A palm-sized flying toy of about 29 g hangs on this one propeller. Heights are from the lower end of its shaft.

- Shaft: steel, knurled to 1.3 mm for 5 mm, then 1.46 mm. The propeller is pushed on from below and must stop on the shaft's end.
- A steel washer, 3.2 mm outside and 1.6 inside, lies with its underside at 10.9. Thrust passes up through it.
- Floor at -1.4. A guard ring of 113 mm inside diameter surrounds the tips; fixed vanes pass above, so stay below 8 mm outside the centre.
- Turns clockwise, seen from above. Hover: 0.28 N at 6,800 rpm with no more than 2.8 mN m. Strong enough for 0.45 N of thrust.
- A flat fall squeezes it between floor and washer with 200 N for 1 ms.
- It may touch fingers and furniture.
- 200,000 a year.

Lift from little power asks for a large disc, so the two blades reach 104.6 mm, 4.2 mm inside the ring. They are up to about 19 mm wide and 0.6 thick, growing to 1.6 at the root. Where they thin out, near radius 20, half of 0.45 N gives about 3.8 N mm / 1.1 mm³ = 3.5 MPa. PA6 also bends when it hits something. Hover torque is an estimate, to be tested.

The hub is 12 x 8 mm and 5.5 high, cored from above to walls of 0.9 mm at the floor and 0.7 at the top. Its blind bore of 1.25 mm grips the knurl and stops on the shaft's end, over a 0.8 mm floor.

A slim boss rises from the hub to the washer. It is the weak point in a fall: its top has 5.2 mm², so 200 N gives 38 MPa, close to the yield of damp PA6. A drop test must settle it.

Hub, boss and blades come from one mould, parted along the blades' edges. Under the blades the hub's sides, some 3 mm high, belong to the lower half. If they narrowed upward by 1° like the rest, they would catch in it by about 0.05 mm, so there they widen upward by 1° instead. They also stand 0.05 mm proud of the rest at the underside, to hide a mismatch of the two halves. That makes the hub up to 8.2 mm wide under the blades, and its wall there about 1 mm thick.

The model, in CadQuery:

```python
"""Propeller. z = 0 is the hub's underside, 0.8 mm below the shaft's end; CUP_Z, PROPELLER_Z and WASHER_Z count from the floor."""

import math
import cadquery as cq

CUP_Z = 13.4
PROPELLER_Z = 0.6
DRAFT = 1
BUSH_FLANGE_T = 0.5
WASHER_T = 0.3
END_PLAY = 0.3
KNURL_D = 1.3
SHAFT_CLEAR = 1.7
PRESS = 0.05  # how much smaller a moulded bore is than what is pressed in
HUB_L, HUB_W, HUB_H, HUB_WALL = 12, 8, 5.5, 0.8
HUB_BOSS_D = 3.4
HUB_SIDE = [(-4.3, 0), (4, 0), (3.7, 1.7), (-3.7, 3.9)]  # y and z of what the lower mould half forms; the upper edge lies within the blade
HUB_STEP = 0.05  # it stands this far proud, to hide a mismatch of the halves
BLADE_T, BLADE_ROOT_T, BLADE_CAMBER = 0.6, 1.6, 0.07
BLADE_ROWS = [  # control rows: radius, leading edge y and z, trailing edge y and z
    (3.5, -2.5, 3.7, 2.2, 1.8),
    (6, -5.5, 5.3, 7.5, 0.8),
    (11, -9.5, 6.8, 8.5, 0.8),
    (19, -9.5, 7, 9.5, 0.8),
    (34, -7.5, 6.3, 8, 1.8),
    (46, -6.5, 5.4, 8, 2.1),
    (51.3, -6.5, 5.2, 4.5, 2.9),
    (52.3, -1.2, 4.6, 1.2, 4.1),
]
WASHER_Z = CUP_Z - BUSH_FLANGE_T - END_PLAY - WASHER_T


def lean(height, angle=DRAFT):
    return height * math.tan(math.radians(angle))


def blend(points, t):
    """The cubic B-spline with these control points, at t from 0 to 1."""
    spans = len(points) - 3
    knots = [0] * 3 + [k / spans for k in range(spans + 1)] + [1] * 3
    span = min(max(int(t * spans), 0), spans - 1)
    near = list(points[span : span + 4])
    for level in (1, 2, 3):
        for j in range(3, level - 1, -1):
            share = (t - knots[span + j]) / (knots[span + j + 4 - level] - knots[span + j])
            near[j] = near[j - 1] * (1 - share) + near[j] * share
    return near[3]


def camber_line(net, v):
    """Points of the section at v along the span, each with its way along the chord, along the span, and up."""
    here, ahead = ([blend(column, t) for column in zip(*net)] for t in (v, v + 0.001))
    line = []
    for u in (k / 8 for k in range(9)):
        point = blend(here, u)
        chord, span = (blend(here, u + 0.001) - point).normalized(), (blend(ahead, u) - point).normalized()
        up = chord.cross(span).normalized()
        if v in (0, 1):  # both ends are flat
            square = (here[1] - here[0]).cross(here[3] - here[0]).normalized()
            up = (up - square * up.dot(square)).normalized()
        line.append((point, chord, span, up if up.z > -0.001 else up * -1))
    return line


def aerofoil(net, thickness, stations):
    """A thin cambered blade with rounded edges, lofted through sections along its span."""
    sections = []
    for v in stations:
        line, half = camber_line(net, v), thickness(v) / 2
        top, bottom = ([point + up * (side * half) for point, _, _, up in line] for side in (1, -1))
        nose, tail = line[0][0] - line[0][1] * half, line[-1][0] + line[-1][1] * half
        steps = list(range(len(line)))
        sections.append(cq.Wire.assembleEdges([
            cq.Edge.makeSpline(top, parameters=steps),
            cq.Edge.makeThreePointArc(top[-1], tail, bottom[-1]),
            cq.Edge.makeSpline(bottom[::-1], parameters=steps),
            cq.Edge.makeThreePointArc(bottom[0], nose, top[0]),
        ]))
    return cq.Workplane(obj=cq.Solid.makeLoft(sections))


BLADE_STATIONS = [k / 25 for k in range(26)]


def blade_net():
    net = []
    for x, y0, z0, y1, z1 in BLADE_ROWS:
        lead, trail = cq.Vector(x, y0, z0), cq.Vector(x, y1, z1)
        arch = cq.Vector(0, 0, BLADE_CAMBER * (y1 - y0) * 4 / 3)
        net.append([
            lead,
            (lead * 2 + trail) * (1 / 3) + arch,
            (lead + trail * 2) * (1 / 3) + arch * 0.8,
            trail,
        ])
    return net


def blade_thickness(v):
    return BLADE_T + (BLADE_ROOT_T - BLADE_T) * max(1 - v / 0.4, 0) ** 3


def press_bore(diameter, length, tight=PRESS):
    """A moulded bore for a pressed shaft, standing on z = 0, with its lead-in at the top."""
    radius = (diameter - tight) / 2
    return (
        cq.Workplane("XZ")
        .polyline([(0, 0), (radius, 0), (radius, length - 0.3), (radius + 0.15, length), (0, length)])
        .close()
        .revolve(360, (0, 0, 0), (0, 1, 0))
    )


def propeller_hub():
    return (
        cq.Workplane("XY")
        .slot2D(HUB_L, HUB_W, 90)
        .extrude(HUB_H, taper=DRAFT)
        .faces(">Z")
        .edges()
        .fillet(0.25)
    )


def hub_side():
    """Under a blade the lower mould half forms the hub's side, so there it widens upward."""
    side = cq.Workplane("YZ").workplane(offset=HUB_W / 4).polyline(HUB_SIDE).close().extrude(HUB_W)
    return (
        cq.Workplane("XY")
        .slot2D(HUB_L + 2 * HUB_STEP, HUB_W + 2 * HUB_STEP, 90)
        .extrude(HUB_H, taper=-DRAFT)
        .intersect(side)
    )


def hub_room():
    """The hub is cored from above, round its boss and a rib."""
    floor = cq.Workplane("XY", origin=(0, 0, HUB_WALL))
    boss = floor.circle(HUB_BOSS_D / 2).extrude(HUB_H, taper=DRAFT)
    rib = floor.rect(HUB_WALL, HUB_L).extrude(HUB_H, taper=DRAFT)
    return (
        floor.slot2D(HUB_L - 2.25 * HUB_WALL, HUB_W - 2.25 * HUB_WALL, 90)
        .extrude(HUB_H, taper=-DRAFT)
        .cut(boss)
        .cut(rib)
    )


blade = aerofoil(blade_net(), blade_thickness, BLADE_STATIONS)
side = hub_side()
propeller = propeller_hub()
for angle in (0, 180):
    propeller = propeller.union(blade.rotate((0, 0, 0), (0, 0, 1), angle))
    propeller = propeller.union(side.rotate((0, 0, 0), (0, 0, 1), angle))
propeller = propeller.cut(hub_room())

# the boss rises to the thrust washer
boss_h = WASHER_Z - PROPELLER_Z - HUB_H
boss_top = cq.Vector(0, 0, HUB_H)
boss = cq.Solid.makeCone(HUB_BOSS_D / 2 - 0.05, HUB_BOSS_D / 2 - 0.05 - lean(boss_h), boss_h, boss_top)
clearance = cq.Solid.makeCone(SHAFT_CLEAR / 2 - 0.05, SHAFT_CLEAR / 2, boss_h, boss_top)
propeller = (
    propeller.union(cq.Workplane(obj=boss))
    .cut(cq.Workplane(obj=clearance))
    .cut(press_bore(KNURL_D, HUB_H - HUB_WALL).translate((0, 0, HUB_WALL)))
)

result = propeller
```
